Two round driving lamps decorate the front bumper of a scale pickup. They don't light up, but they are at eye level in every picture a customer takes.

Datum: the centre of the lamp's mouth, facing forward.

- Look: a deep, open reflector about 24 mm across.
- A separate protective grille, a ring from 19.6 to 24 mm across, is glued to the mouth.
- Bumper: its top rises 1.5° toward the rear, and at the screw lies 27.1 mm below the axis. A 2.2 mm tapping screw comes up through it, 7 mm behind the mouth, and reaches 7.2 mm into the lamp.
- A crossbar passes 12 mm above the axis, behind the mouth.
- Load: a 20 N knock from the front.
- Outdoor use; 4,000 a year.

One moulding can be bowl and foot together. ABS takes detail, glues well to the grille and is tough enough for an ornament.

The bowl opens from 12 mm across at the back to 22.8 mm at the mouth, and is 13 mm deep. The reflector inside follows it at about 1.8 mm of wall, so the bowl itself has no thick spot. A solid foot of 4.4 x 6 mm would make one where it meets that wall, and the reflector would sink above it. So the foot has a pocket from behind, 2.2 mm wide at its opening and 4.8 mm deep, from 1 mm above the screw hole up to the bowl's wall; the 1 to 1.2 mm left at its front and sides is at most about two thirds of that wall. A knock bends the foot at the pocket's lower end with 20 x 18 = 360 N mm. The section modulus there is 15 mm³, which makes 24 MPa, about 60% of what ABS bears. The reflector widens toward the front, so its core pulls straight out. The foot widens toward the front too, over its whole depth, by 1.5° a side, which also lays it flat on the bumper's slope. The mould steel in front of it would still be caught behind the bowl's rim by 0.13 mm, so the bowl's underside there has a strip as wide as the foot, 0.3 mm thick at the foot and 0.1 mm at the mouth, past which the steel pulls free. The screw hole lies across the pull and takes a sliding pin. At the mouth the 1.7 mm rim backs the grille's ring for gluing, and the bowl passes under the crossbar.

The foot drops 27.1 mm to the bumper, centred 7 mm behind the mouth over the screw. It is 4.4 mm wide and 6 mm deep, with the depth along the line of a knock: at the bumper, below the pocket, that gives 20 x 27 / (4.4 x 6² / 6) = 20 MPa, about half of what ABS bears. A 1.8 mm hole, 8 mm deep, lets the screw form its own thread.

The model, in build123d:

```python
"""Spot lamp. A bowl that opens toward +z, on a foot that points to -y."""

import math
from build123d import *

DRAFT = 1
PILOT_2 = 1.8
Y = Vector(0, 1, 0)
Z = Vector(0, 0, 1)
CUT = Mode.SUBTRACT
BUMPER_X = -300
BUMPER_ROWS = [(0, BUMPER_X, 131, 113, 104), (55, BUMPER_X, 131, 113, 105), (86, -288, 138, 117, 114), (121, -274, 138, 122, 120.5)]
SPOT_AT, SPOT_D = (-290.5, 30, 158.5), 24


def sin(degrees):
    return math.sin(math.radians(degrees))


def tan(degrees):
    return math.tan(math.radians(degrees))


def level(z):
    """The plane of (x, y) at z."""
    return Plane.XY.offset(z)


def bent(points, radii, closed=False):
    """The edges of a line through points, with its corners rounded."""
    edges, corners = [], []
    for k, (p, r) in enumerate(zip(points, radii)):
        if not r or not closed and k in (0, len(points) - 1):
            corners.append((p, None, p))
            continue
        a, b = (points[k - 1] - p).normalized(), (points[(k + 1) % len(points)] - p).normalized()
        half = a.get_angle(b) / 2
        corners.append((p + a * (r / tan(half)), p + (a + b).normalized() * (r / sin(half) - r), p + b * (r / tan(half))))
    for k, (start, middle, end) in enumerate(corners):
        if middle is not None:
            edges.append(Edge.make_three_point_arc(start, middle, end))
        following = corners[(k + 1) % len(corners)][0]
        if (closed or k + 1 < len(corners)) and (following - end).length > 1e-6:
            edges.append(Edge.make_line(end, following))
    return edges


def anticlockwise(corners):
    area = sum(a[0] * b[1] - b[0] * a[1] for a, b in zip(corners, [*corners[1:], corners[0]]))
    return list(corners) if area > 0 else list(corners)[::-1]


def outline(*corners):
    """A face through corners (u, v) or (u, v, radius)."""
    corners = anticlockwise(corners)
    return Face(Wire(bent([Vector(c[0], c[1]) for c in corners], [c[2] if len(c) > 2 else 0 for c in corners], True)))


def span(u0, u1, v0, v1, r=0):
    return outline((u0, v0, r), (u1, v0, r), (u1, v1, r), (u0, v1, r))


def prism(plane, face, height, draft=0):
    """The face, drawn on plane, extruded by height (backward if negative) and narrowing by draft."""
    solid = Solid.extrude_taper(face, Z * abs(height), draft) if draft else Solid.extrude(face, Z * abs(height))
    return (solid.mirror(Plane.XY) if height < 0 else solid).moved(plane.location)


def pad(plane, face, height, draft=0, mode=Mode.ADD):
    add(prism(plane, face, height, draft), mode=mode)


def pocket(plane, face, depth, draft=0):
    pad(plane, face, depth, draft, CUT)


def spun(profile, plane=Plane.XY):
    """The profile of (r, z) corners, revolved about the plane's normal."""
    return Solid.revolve(Plane.XZ * outline(*profile), 360, Axis.Z).moved(plane.location)


def turned(*profile, plane=Plane.XY, mode=Mode.ADD):
    add(spun(profile, plane), mode=mode)


def pin(at, way, d, length):
    return Solid.make_cylinder(d / 2, length, Plane(Vector(at), z_dir=Vector(way)))


def holes(places, way, d, depth):
    add([pin(at, way, d, depth) for at in places], mode=CUT)


def deck_z(x, row=1):
    """The height of the bumper's top above the floor at x, which here runs rearward along the truck, as in SPOT_AT."""
    return BUMPER_ROWS[row][2] + (x - BUMPER_ROWS[row][1]) * tan(1.5)


r, foot = SPOT_D / 2, deck_z(SPOT_AT[0] + 7) - SPOT_AT[2]
spread = 7 * tan(1.5)  # what the foot's draft adds a side from the screw hole to the mouth
with BuildPart() as lamp:
    # The foot is drawn from the mouth backward; its front 4 mm are cut away, but for a strip under the bowl that frees the mould steel
    pad(Plane.XY, span(-2.2 - spread, 2.2 + spread, foot - spread, 5 - r, 0.6), -10, 1.5)
    turned((r - 0.43, -4), (r - 0.52, 1), (3 * r, 1), (3 * r, -4), mode=CUT)
    holes([(0, foot - 1, -7)], Y, PILOT_2, 9)
    pocket(level(-10), span(-1.1, 1.1, foot + 9, 6 - r, 0.4), 4.8, DRAFT)  # against a sink mark; the bowl, added next, closes its top
    turned((0, -13), (r - 6, -13), (r - 0.8, -6), (r - 0.6, 0), (0, 0))
    turned((0, -11.2), (r - 6.9, -11.2), (r - 2.5, -5.3), (r - 2.3, 0), (0, 0), mode=CUT)

result = lamp.part
```
